- This side plate carries the left ends of three rolls and closes the rolling force between them. Datum: lower roll's axis; y to the rear, z up.
- Lower bush at (0, 0): 17 outside, 12 long, with a 23 × 1 flange on the inner face.
- Top bush: 20 round, 19 across its flanks, axis at z = 30. It rises 2.5 in work and 15.5 for release, then leaves to the front, 19.5 high. An M8 screw presses on it from above with 3,500 N.
- Rear block: 15.9 wide, foot 10 below its axis, round top. It travels from −1 to +17 on a line through (34.2, 0) that leans 25° forward. An M8 screw lifts it along that line with 1,000 N.
- Lower bush load: 2,700 N down.
- Beam end: y −26 to 24, M8 screws at (−16, −62) and (14, −32), 5 mm dowels at (14, −62) and (−16, −32), standing out 6.
- M5 screws: feed table at z = −4 on the front edge, y = −26; gear cover at y = ±15 on the top edge, z = 65.
- 2,000 a year; dry workshop.

Everything here hangs on the hook that the top bush's way out makes of the plate. I cut the slot as an L, upright where the bush works and then level to the front, 20 high. The arm above it is 10 high and 15 thick. With 3,500 N acting 9.6 from its root it sees 134 MPa, so S235 plate will do where grey iron would be marginal. Corners of radius 6 ease the slot.

The outline is laser cut from 15 mm plate; slots, bores and threads are then machined, and the plate is zinc plated.

Behind the foot, the lower edge slopes square to the leaning slot, so the lifting screw enters squarely and has 19.5 of thread. A spot face 24 wide and 0.5 deep seats the lower bush's flange. Of the dowel holes, the upper is round and the lower is 0.4 longer along their diagonal, which takes up the error in their distance.

The model, in build123d:

```python
"""Left plate, built with x to the rear (the brief's y), y up (the brief's z) and z along the rolls.

The origin is on the lower roll's axis, in the middle of the plate's thickness; the inner face looks toward +z.
"""

from math import cos, radians, sin, tan
from build123d import *

TAP_DRILL = {5: 4.2, 6: 5, 8: 6.8}
CLEARANCE_HOLE = {5: 5.5, 8: 9}
DRILL_POINT = 118
EDGE = 0.5  # chamfer at the outer end of the lower bush's seat
ROLL_D = 30
PLATE_T = 15
PLATE_TOP, PLATE_BOTTOM = 65, -70
PLATE_FRONT, PLATE_REAR = -26, 54
FOOT_DEPTH = 50
PLATE_CORNER_R = 1
PLATE_NOOK_R = 4
FOOT_REAR = PLATE_FRONT + FOOT_DEPTH
LOWER_BUSH_D = 17
BUSH_FLANGE_D = 23
SPOT_FACE_D, SPOT_FACE_DEPTH, SEAT_LEAD = BUSH_FLANGE_D + 1, 0.5, 1
BUSH_D = 20
BUSH_FLATS = 19
PLATE_ARM = 10  # over the slot, tapped for the pinch screw
TOP_SLOT_MOUTH, TOP_SLOT_R = 20, 6
TOP_SLOT_W = BUSH_FLATS + 0.2
TOP_SLOT_SINK = 0.5  # the top roll lies on the lower roll, clear of the slot's floor
TOP_SLOT_LEAD_R = 1  # leaves the bush a straight flank over the thickest sheet
PINCH_TIP = ROLL_D + BUSH_FLATS / 2
RELEASE = 50  # forward, until the gear is outside the guard
SLOT_LEAN = 25
SLOT_OFFSET = ROLL_D + 1  # of the slot's middle from the lower roll's axis
SLOT_W, SLOT_CORNER_R = 16, 4.2
REAR_RISE, REAR_DROP = 17, 1  # from the flat pass
SLOPE_BELOW = 30.5  # the plate's tapped, sloping edge, under the rear roll
BLOCK_FOOT = 10
REAR_Y = SLOT_OFFSET / cos(radians(SLOT_LEAN))
THUMB_M = 8
BEAM_Y = PLATE_FRONT + FOOT_DEPTH / 2
FRAME_M = 8
FRAME_SCREW_Z, FRAME_SCREW_PITCH = -47, 30
FRAME_SCREWS = [(BEAM_Y + s * FRAME_SCREW_PITCH / 2, FRAME_SCREW_Z + s * FRAME_SCREW_PITCH / 2) for s in (-1, 1)]
DOWEL_D = 5
DOWEL_PLAY = 0.03
DOWEL_SLOT = 0.4  # a plate's lower hole is so much longer toward the upper one, for the error in their distance
DOWEL_DRILL_D, DOWEL_LEAD = 4.8, 0.3
DOWEL_REAM_DEPTH, DOWEL_DRILL_DEPTH = 7, 8  # in the plates
DOWELS = [(2 * BEAM_Y - y, z) for y, z in FRAME_SCREWS]
PAN_M = 5
PAN_TAP_DEPTH, PAN_DRILL_DEPTH = 10.5, 12.5
GUARD_TAP_DEPTH, GUARD_DRILL_DEPTH = 12, 14.5  # the front one runs through the plate's arm
TABLE_SCREW_Z = -4
GUARD_SCREWS_Y = (-15, 15)


def polar(radius, angle):
    return radius * cos(radians(angle)), radius * sin(radians(angle))


def half_section(points, rounds=()):
    """Half the section of a turned piece, through (radius, z); rounds lists (corner, radius)."""
    with BuildSketch(Plane.XZ) as section:
        with BuildLine():
            Polyline(points, close=True)
        make_face()
        for corner, radius in rounds:
            fillet(section.vertices().sort_by_distance((*corner, 0))[0], radius)
    return section.sketch


def blind_thread(size, tap_depth, drill_depth):
    """The room of a blind tapped hole, from z = 0 down."""
    core = TAP_DRILL[size] / 2
    point = core / tan(radians(DRILL_POINT / 2))
    with BuildPart() as hole:
        revolve(half_section([(0, 0), (size / 2, 0), (size / 2, -tap_depth), (core, -tap_depth),
                              (core, -drill_depth), (0, -drill_depth - point)]), Axis.Z)
    return hole.part


def dowel_hole(ream_d, ream_depth, drill_depth):
    """The room of a blind reamed hole with its lead-in, from z = 0 down"""
    r, core = ream_d / 2, DOWEL_DRILL_D / 2
    point = core / tan(radians(DRILL_POINT / 2))
    with BuildPart() as hole:
        revolve(half_section([(0, 0), (core, 0), (core, -drill_depth), (0, -drill_depth - point)]), Axis.Z)
        revolve(half_section([(0, 0), (r + DOWEL_LEAD, 0), (r, -DOWEL_LEAD), (r, -ream_depth), (0, -ream_depth)]), Axis.Z)
    return hole.part


def slope_height(depth):
    """Height of a plate's sloping edge, which is square to the rear slot."""
    return (depth - REAR_Y) * tan(radians(SLOT_LEAN)) - SLOPE_BELOW / cos(radians(SLOT_LEAN))


def plate_outline():
    nook = (FOOT_REAR, slope_height(FOOT_REAR))
    with BuildSketch() as outline:
        Polygon((PLATE_FRONT, PLATE_BOTTOM), (FOOT_REAR, PLATE_BOTTOM), nook, (PLATE_REAR, slope_height(PLATE_REAR)),
                (PLATE_REAR, PLATE_TOP), (PLATE_FRONT, PLATE_TOP), align=None)
        fillet(outline.vertices().sort_by_distance((*nook, 0))[1:], PLATE_CORNER_R)
        fillet(outline.vertices().sort_by_distance((*nook, 0))[0], PLATE_NOOK_R)
    return outline.sketch


def top_slot():
    """Upright where the bush works, then level and open to the front."""
    flank, floor, roof = TOP_SLOT_W / 2, ROLL_D - BUSH_D / 2 - TOP_SLOT_SINK, PLATE_TOP - PLATE_ARM
    ledge = roof - TOP_SLOT_MOUTH
    with BuildSketch() as slot:
        Polygon((-RELEASE, ledge), (-flank, ledge), (-flank, floor), (flank, floor), (flank, roof), (-RELEASE, roof), align=None)
        fillet([v for v in slot.vertices() if v.X > 0 or v.Y < ROLL_D], TOP_SLOT_R)
        fillet(slot.vertices().sort_by_distance((-flank, ledge, 0))[0], TOP_SLOT_LEAD_R)
    return slot.sketch


def arch(width, below, above, corner_r):
    """Outline of a rear block or its slot: a flat foot, and a round top centred at above."""
    with BuildSketch() as outline:
        with BuildLine():
            Polyline((-width / 2, above), (-width / 2, -below), (width / 2, -below), (width / 2, above))
            ThreePointArc((width / 2, above), (0, above + width / 2), (-width / 2, above))
        make_face()
        fillet(outline.vertices().group_by(Axis.Y)[0], corner_r)
    return outline.sketch


def rear_slot():
    """The way of a rear block"""
    return Pos(REAR_Y, 0) * Rot(Z=SLOT_LEAN) * arch(SLOT_W, BLOCK_FOOT + REAR_DROP, REAR_RISE, SLOT_CORNER_R)


def dowel_slot():
    """Along the diagonal on which the dowels stand"""
    with BuildSketch() as slot:
        with Locations(DOWELS[0]):
            SlotCenterToCenter(DOWEL_SLOT, DOWEL_D + DOWEL_PLAY, rotation=-45)
    return slot.sketch


def radius_screw_mouth():
    """Where the rear slot's middle line leaves the plate's sloping edge."""
    outward = Vector(polar(1, SLOT_LEAN - 90))
    return Plane(Vector(REAR_Y, 0) + outward * SLOPE_BELOW, z_dir=outward)


guard_screws = GUARD_SCREWS_Y

downward = (Align.CENTER, Align.CENTER, Align.MAX)
with BuildPart() as plate:
    with BuildSketch():
        add(plate_outline())
        add(top_slot(), mode=Mode.SUBTRACT)
        Circle(LOWER_BUSH_D / 2, mode=Mode.SUBTRACT)  # H7 seat of the lower bush
        add(rear_slot(), mode=Mode.SUBTRACT)
        with Locations(FRAME_SCREWS):
            Circle(CLEARANCE_HOLE[FRAME_M] / 2, mode=Mode.SUBTRACT)
    extrude(amount=PLATE_T / 2, both=True)
    # Spot face and lead-in for the lower bush's flange
    with Locations((0, 0, PLATE_T / 2)):
        Cylinder(SPOT_FACE_D / 2, SPOT_FACE_DEPTH, align=downward, mode=Mode.SUBTRACT)
    for end, size in ((0, EDGE), (-1, SEAT_LEAD)):
        seat = plate.edges().filter_by(GeomType.CIRCLE).filter_by(lambda e: abs(e.radius - LOWER_BUSH_D / 2) < 0.01)
        chamfer(seat.sort_by(Axis.Z)[end], size)
    # A short slot and a round hole for the dowels
    for place, d in zip(DOWELS, (DOWEL_D, DOWEL_D + DOWEL_PLAY)):
        with Locations((*place, PLATE_T / 2)):
            add(dowel_hole(d, DOWEL_REAM_DEPTH, DOWEL_DRILL_DEPTH), mode=Mode.SUBTRACT)
    extrude(Pos(Z=PLATE_T / 2) * dowel_slot(), -DOWEL_REAM_DEPTH, mode=Mode.SUBTRACT)
    # Threads of the two thumbscrews
    with Locations(Plane((0, PLATE_TOP, 0), z_dir=(0, 1, 0))):
        Cylinder(THUMB_M / 2, PLATE_TOP - PINCH_TIP, align=downward, mode=Mode.SUBTRACT)
    with Locations(radius_screw_mouth()):
        Cylinder(THUMB_M / 2, SLOPE_BELOW, align=downward, mode=Mode.SUBTRACT)
    # Threads of the table and guard screws
    with Locations(Plane((PLATE_FRONT, TABLE_SCREW_Z, 0), z_dir=(-1, 0, 0))):
        add(blind_thread(PAN_M, PAN_TAP_DEPTH, PAN_DRILL_DEPTH), mode=Mode.SUBTRACT)
    for y in guard_screws:
        with Locations(Plane((y, PLATE_TOP, 0), z_dir=(0, 1, 0))):
            add(blind_thread(PAN_M, GUARD_TAP_DEPTH, GUARD_DRILL_DEPTH), mode=Mode.SUBTRACT)

result = plate.part
```
